Inside the foot of a robot arm, a cable harness about 16 mm across must be tied before it rises through the turning axis, which twists it by 155° each way. Taking the deck's underside and that vertical axis as datum, the harness is to be held with its centre 91 mm below the deck and 35 mm behind the axis. The deck has two M4 threads 58 mm behind the axis, 8 mm to each side; its flat ends at a 100 mm bore round the axis, and the nearest screw-head seats, 20 mm across, lie 75 mm behind and 27 mm to each side. Allow for a tug of 50 N on the cables, in a dry room, and for 400 pieces a year.

An angle of 3 mm sheet does this with one bend: a short foot under the deck and a leg hanging down beside the harness. I cut it by laser from S235 and have it zinc-plated.

The leg's face stands 15 mm forward of the screws, which leaves 8 mm to the harness's centre, half its thickness. The foot reaches 7 mm behind the screws. The part is 28 mm wide, which keeps it clear of the screw-head seats on both sides, and the tug of 50 N at 91 mm bends its root with about 4,550 / 42 = 108 MPa, under half the yield.

At the tie the leg narrows to 16 mm over a length of 14 mm. The full width above and below keeps the tie from sliding, and the leg ends at 104 mm. The waist's corners are rounded by 2 mm.

CAD program (build123d, mm):

```python
"""Base bracket. The origin lies on the deck's underside, midway between the two screws and 58 mm behind the turning axis; x points forward to that axis, and z points down."""

import math
from typing import NamedTuple
from build123d import *

PITCH = {3: 0.5, 4: 0.7, 5: 0.8, 6: 1, 8: 1.25, 10: 1.5, 12: 1.75, 14: 2}
CLEAR = {3: 3.4, 4: 4.5, 5: 5.5, 6: 6.6, 8: 9, 10: 11, 12: 13.5, 14: 15.5}
WAY = {"x": Vector(1, 0, 0), "y": Vector(0, 1, 0), "z": Vector(0, 0, 1)}
CUT = Mode.SUBTRACT


def plane(axis, at=0):
    """The plane across an axis. Its own coordinates are (y, z), (x, z) or (x, y)."""
    return {"x": Plane.YZ.offset(at), "y": Plane.XZ.offset(-at), "z": Plane.XY.offset(at)}[axis]


def grid(us, vs):
    return [(u, v) for u in us for v in vs]


class Holes(NamedTuple):
    """Holes that start at one level of an axis and run its way (1 or -1). With a pitch they are tapped."""
    axis: str
    at: float
    way: int
    spots: list
    d: float
    depth: float
    pitch: float = 0
    through: bool = False

    def mouths(self):
        return [Plane(plane(self.axis, self.at).from_local_coords(spot), z_dir=WAY[self.axis] * -self.way) for spot in self.spots]

    def threads(self):
        return [{"male": False, "d": self.d, "pitch": self.pitch, "from": list(m.origin), "to": list(m.origin - m.z_dir * self.depth)} for m in self.mouths()]


class Bolts(NamedTuple):
    """A set of screws along an axis: their heads bear at one level, and the tapped part begins at another."""
    size: int
    length: int
    axis: str
    head: float
    joint: float
    spots: list
    kind: str = "ISO4762"

    @property
    def way(self):
        return 1 if self.joint > self.head else -1

    def clear(self, depth=None):
        return Holes(self.axis, self.head, self.way, self.spots, CLEAR[self.size], depth or abs(self.joint - self.head), through=True)

    def tapped(self, through=0):
        return Holes(self.axis, self.joint, self.way, self.spots, self.size, through or self.length - abs(self.joint - self.head) + max(2, 1.6 * PITCH[self.size]), PITCH[self.size], bool(through))

    def seats(self, d, depth):
        return Holes(self.axis, self.head - self.way * depth, self.way, self.spots, d, depth, through=True)

    def moved(self, about=(0, 0), along=0):
        return self._replace(head=self.head + along, joint=self.joint + along, spots=[(u + about[0], v + about[1]) for u, v in self.spots])


BRACKET_T, BRACKET_LEG, BRACKET_W, BRACKET_NECK, BRACKET_HEEL = 3, 12, 28, 16, -7
BASE_BRACKET = (104, [91])
BRACKET_WAIST = 14
BRACKET_BOLTS = Bolts(4, 8, "z", BRACKET_T, 0, grid((0,), (-8, 8)))


def oblong(wide, high, radius=0, at=(0, 0)):
    with BuildSketch() as outline, Locations(at):
        RectangleRounded(wide, high, radius) if radius else Rectangle(wide, high)
    return outline.sketch


def figure(corners, radius=0):
    """A closed outline through corners; a corner's third number is a radius of its own."""
    with BuildSketch() as outline:
        with BuildLine():
            Polyline(*[c[:2] for c in corners], close=True)
        make_face()
        for corner in corners:
            if r := corner[2] if len(corner) > 2 else radius:
                fillet(outline.vertices().sort_by_distance((*corner[:2], 0))[0], r)
    return outline.sketch


def prism(axis, outline, a, b, draft=0, mode=Mode.ADD, place=Pos()):
    """Extrudes an outline along an axis from level a to level b."""
    extrude(place * plane(axis, a).location * outline, abs(b - a), dir=(place * Pos(WAY[axis] * (b - a))).position - place.position, taper=draft, mode=mode)


def turned(axis, profile, about=(0, 0), mode=Mode.ADD):
    """Revolves a profile of (radius, level) about an axis."""
    face = plane(axis)
    origin = face.from_local_coords(about)
    section = Plane(origin, face.x_dir, face.x_dir.cross(WAY[axis])).location * (figure(profile) if isinstance(profile, list) else profile)
    revolve(section, Axis(origin, WAY[axis]), mode=mode)


def drill(*sets, place=Pos()):
    """Sinks sets of holes. A blind thread is drilled three pitches deeper, and ends in the drill's point."""
    for holes in sets:
        r, core, end = holes.d / 2, (holes.d - holes.pitch) / 2, holes.depth + 3 * holes.pitch
        floor = [(0, -holes.depth)] if holes.through else [(core, -holes.depth), (core, -end)] * bool(holes.pitch) + [(0, -end - core * math.tan(math.radians(20)))]
        with BuildPart(mode=Mode.PRIVATE) as tool:
            turned("z", [(0, 0), (r, 0), (r, -holes.depth), *floor])
        add([place * mouth.location * tool.part for mouth in holes.mouths()], mode=CUT)


def through(spots, d, thick, pitch=None):
    return Holes("z", thick, -1, spots, d, thick, pitch or PITCH[d], True)


def make_cable_bracket(high, ties):
    t, leg = BRACKET_T, BRACKET_LEG
    with BuildPart() as bracket:
        prism("y", figure([(BRACKET_HEEL, 0), (leg + t, 0, 2 * t), (leg + t, high), (leg, high), (leg, t, t), (BRACKET_HEEL, t)]), -BRACKET_W / 2, BRACKET_W / 2)
        for side, level in grid((-1, 1), ties):
            prism("x", oblong(BRACKET_W, BRACKET_WAIST, 2, (side * (BRACKET_NECK + BRACKET_W) / 2, level)), leg, leg + t, mode=CUT)
        drill(BRACKET_BOLTS.clear())
    return bracket.part


result = make_cable_bracket(*BASE_BRACKET)
```
